Under a robot's turning column hangs the moving half of its end stop. All radii are from the turning axis and depths from the column's flat, cast aluminium underside.
- It meets a fixed radial pin, 20.5 mm deep, that reaches in to radius 102. The pin's rubber sleeve is Ø22.
- The column must turn 170° each way from the point opposite the pin before they touch.
- In a crash the pin pushes sideways with 7 kN at radius 114.
- Room: a hub of radius 75 inside, a wall at radius 118 outside, a cable guide 34.5 mm deep. Two posts Ø16 stand at radius 90, 42° to either side.
- The underside can be drilled to suit.
- 300 a year.

Only a finger may pass radius 102, so the dog is a wide body close to the hub with one finger out to radius 115. The finger is 10 mm wide. With the sleeve's 11 mm radius, contact comes about 9° before finger and pin line up, at 171° of travel.

At the finger's root, radius 95, the crash gives 7 x 19 = 133 Nm. On a 10 x 32 mm section that is about 250 MPa. Mild steel would bend, so I mill it from 42CrMo4 and round the root by 4.5 mm.

Two 10 mm dowels, 70 mm apart, take the sideways blow. Each sees up to 4.9 kN if they share it, or 41 MPa on the aluminium. Two M8 screws with sunk heads hold the dog up. It is 32 mm deep, which covers the pin and clears the cable guide by 2.5 mm.

CAD program (build123d, mm):

```python
"""Stop dog. The column's moving stop, drawn upside down: z = 0 lies on the column's underside, and z is the depth below it.
The origin is on the turning axis, and the finger points along x."""

import math
from collections import namedtuple
from build123d import *

MARK_W = 3  # each joint has a pair of notches, which a key of this width lines up at zero
LEAD_IN = 0.5  # chamfer at each seat
REAM_STOCK = 0.2
CORD, CORD_W, CORD_DEPTH = 1.5, 2, 1.2  # an O-ring and its groove: 20% squeeze, 74% fill
THREAD_PITCH = {3: 0.5, 4: 0.7, 5: 0.8, 6: 1, 8: 1.25, 10: 1.5, 12: 1.75}
CLEARANCE = {3: 3.4, 4: 4.5, 5: 5.5, 6: 6.6, 8: 9, 10: 11}
DOG_H = 32
DOG_BACK = 95
DOG_TIP = 115
DOG_HALF = 5
HUB_R = 75
CUT = Mode.SUBTRACT


def flipped(plane):
    return Plane(plane.origin, x_dir=plane.x_dir, z_dir=-plane.z_dir)


def moved(plane, at, angle=0):
    """The same plane, with its origin at this spot and its x turned."""
    return Plane(plane.location * Pos(*at) * Rot(0, 0, angle))


def mirrored(half):
    """An outline from its half above the x axis."""
    return half + [(c[0], -c[1], *c[2:]) for c in half[::-1] if c[1]]


def outline(corners, plane=Plane.XY):
    """A face from its corners; a third number rounds that corner, or chamfers it if negative."""
    spots, ends, edges = [Vector(*c[:2]) for c in corners], [], []
    for k, corner in enumerate(corners):
        p, r = spots[k], corner[2] if len(corner) > 2 else 0
        a, b = (spots[k - 1] - p).normalized(), (spots[(k + 1) % len(spots)] - p).normalized()
        half = math.acos(max(-1, a.dot(b))) / 2
        back = r / math.tan(half) if r > 0 else -r
        ends.append((p + a * back, p + b * back))
        if r > 0:
            edges.append(Edge.make_three_point_arc(ends[-1][0], p + (a + b).normalized() * (r / math.sin(half) - r), ends[-1][1]))
        elif r < 0:
            edges.append(Edge.make_line(*ends[-1]))
    edges += [Edge.make_line(a[1], b[0]) for a, b in zip(ends, ends[1:] + ends[:1]) if (a[1] - b[0]).length > 1e-6]
    face = Face(Wire(edges))
    return plane * (face if face.normal_at().Z > 0 else -face)


def spin(profile, plane=Plane.XY, mode=Mode.ADD):
    """Revolves a profile of (radius, height) about the plane's normal."""
    revolve(outline(profile, Plane(plane.origin, x_dir=plane.x_dir, z_dir=-plane.y_dir)), Axis(plane.origin, plane.z_dir), mode=mode)


def ring(bore, d, start, end):
    return [(bore / 2, start), (d / 2, start), (d / 2, end), (bore / 2, end)]


def rods(d, start, end, plane=Plane.XY, at=((0, 0),), mode=Mode.ADD, taper=0):
    with BuildSketch(plane.offset(start)) as sketch:
        with Locations(*at):
            Circle(d / 2)
    extrude(sketch.sketch, end - start, mode=mode, taper=taper)


def prism(corners, start, end, plane=Plane.XY, mode=Mode.ADD, taper=0):
    extrude(outline(corners, plane.offset(start)), end - start, mode=mode, taper=taper)


Holes = namedtuple("Holes", "plane at d depth kind drilled")
Seat = namedtuple("Seat", "plane steps")  # steps: diameter, depth from the mouth, and whether it is a fit
Groove = namedtuple("Groove", "plane bore")  # in a face, for an O-ring of this bore
Mark = namedtuple("Mark", "plane depth length")  # a zero notch, which runs out along x


def drilled(plane, at, d, depth, kind="through"):
    """kind: through, blind, flat, ream or ream through."""
    return Holes(plane, at, d, depth, kind, depth + 1 if kind == "ream" else depth)


def core_size(holes):
    """What is drilled ahead of the tap or reamer."""
    if holes.kind == "tap":
        return round(holes.d - THREAD_PITCH[holes.d] + 0.01, 1)
    return holes.d - REAM_STOCK if holes.kind.startswith("ream") else holes.d


def machine(*features):
    for f in features:
        if isinstance(f, Seat):
            profile, top = [(0, 0)], 0
            for d, depth, fit in f.steps:
                profile += [(d / 2 + LEAD_IN, top), (d / 2, top - LEAD_IN)] if fit else [(d / 2, top)]
                profile.append((d / 2, top := -depth))
            spin(profile + [(0, top)], f.plane, CUT)
        elif isinstance(f, Groove):
            spin(ring(f.bore + CORD - CORD_W, f.bore + CORD + CORD_W, -CORD_DEPTH, 0), f.plane, CUT)
        elif isinstance(f, Mark):
            with BuildSketch(moved(f.plane, (f.length / 2, 0))) as notch:
                SlotCenterToCenter(f.length, MARK_W)
            extrude(notch.sketch, -f.depth, mode=CUT)
        else:
            rods(f.d, -f.depth, 0, f.plane, f.at, CUT)
            if f.drilled > f.depth:
                rods(core_size(f), -f.drilled, -f.depth, f.plane, f.at, CUT)


UNDERSIDE = flipped(Plane.XY)
DOG_SCREWS = mirrored([(86, 15)])
DOG_DOWELS = mirrored([(80, 35)])
DOG_OUTLINE = mirrored([(DOG_TIP, DOG_HALF, 2), (DOG_BACK, DOG_HALF, 4.5), (DOG_BACK, 26, 10), (88, 44, 3), (65.5, 43, 3), (HUB_R + 2, 14, 20)])
DOG_HEADS = drilled(Plane.XY.offset(DOG_H), DOG_SCREWS, 14, 9, "flat")
DOG_HOLES = drilled(DOG_HEADS.plane, DOG_SCREWS, CLEARANCE[8], DOG_H)
DOG_DOWEL_HOLES = drilled(UNDERSIDE, DOG_DOWELS, 10, 12.5, "ream")

with BuildPart() as dog:
    prism(DOG_OUTLINE, 0, DOG_H)
    machine(DOG_HEADS, DOG_HOLES, DOG_DOWEL_HOLES)

result = dog.part
```
